We need a fixed stop for a robot's floating bumper, four pieces a year. It hangs under the base plate and passes through a window in a 2 mm sheet tongue that moves with the bumper. The window's corners will be rounded to suit your stop.

From the base plate's underside as datum, the tongue slides horizontally between 20 and 22 mm below. A 40 mm disc, 1.5 mm thick with a 5.3 mm hole, has to be held at 22 mm to keep the tongue up without pinching it. The base plate is 4 mm thick and has a 5.5 mm hole at this place.

The tongue rests against the stop from one side and strikes it from the other at the end of the bumper's travel. If the wheels don't cut out, their full 67 N presses on one stop, from any horizontal direction.

The tongue can arrive from any direction, so the stop is round and turned from 6061 bar. Its 22 mm length sets the disc's height, which leaves the tongue free to slide.

The load acts 21 mm below the plate: 67 × 21 = 1,400 N·mm. A 10 mm diameter with a 5 mm thread inside has a section modulus of 92 mm³, so the stress is about 15 MPa. The diameter also leaves a 2.5 mm wall around the thread and a shoulder that seats on the plate around its 5.5 mm hole.

Both ends have an M5 thread, 8 mm deep, one for the screw through the base plate and one for the disc. The disc can then come off to free the bumper while the stop stays in place. The two core holes almost meet in the middle. The ends are alike and chamfered 0.4 mm, so it can't be fitted upside down.

The model, in FreeCAD:

```python
"""Bumper stop. Its lower end, which takes the disc, is z = 0, and the base plate's underside is z = 22.

BASE_Z and TONGUE_Z are the heights of the plate's and the tongue's undersides above the floor.
"""

import FreeCAD as App
import Part
from FreeCAD import Vector

PITCH = {2: 0.4, 3: 0.5, 4: 0.7, 5: 0.8, 6: 1, 10: 1.5}  # ISO metric coarse; screws without a lock nut are set with threadlocker
LEAD_IN = 0.4
BASE_Z = 80
BUMPER_STOP_END = (5, 8)
TONGUE_Z = 58
BUMPER_STOP_STEPS = [(10, BASE_Z - TONGUE_Z)]
Z = Vector(0, 0, 1)


def length_of(steps):
    return sum(h for d, h in steps)


def drilled(part, places, d, depth):
    """Each place is a hole's mouth and the axis that points out of it."""
    for point, axis in places:
        part = part.cut(Part.makeCylinder(d / 2, depth, point, axis * -1))
    return part


def blind(part, places, d, depth):
    """A hole that ends in the drill's point."""
    part = drilled(part, places, d, depth)
    for point, axis in places:
        part = part.cut(Part.makeCone(d / 2, 0, 0.3 * d, point - axis * depth, axis * -1))
    return part


def tapped(part, places, d, depth):
    part = drilled(part, places, d, depth)
    return blind(part, places, d - PITCH[d], depth + 2 * PITCH[d])


def turned(d, length):
    """A turned piece, both ends chamfered."""
    rod = Part.makeCylinder(d / 2, length)
    rims = [e for e in rod.Edges if isinstance(e.Curve, Part.Circle)]
    return rod.makeChamfer(LEAD_IN, rims)


stop = turned(*BUMPER_STOP_STEPS[0])
stop = tapped(stop, [(Vector(0, 0, length_of(BUMPER_STOP_STEPS)), Z), (Vector(0, 0, 0), Z * -1)], *BUMPER_STOP_END)

result = stop
Part.show(result)
```
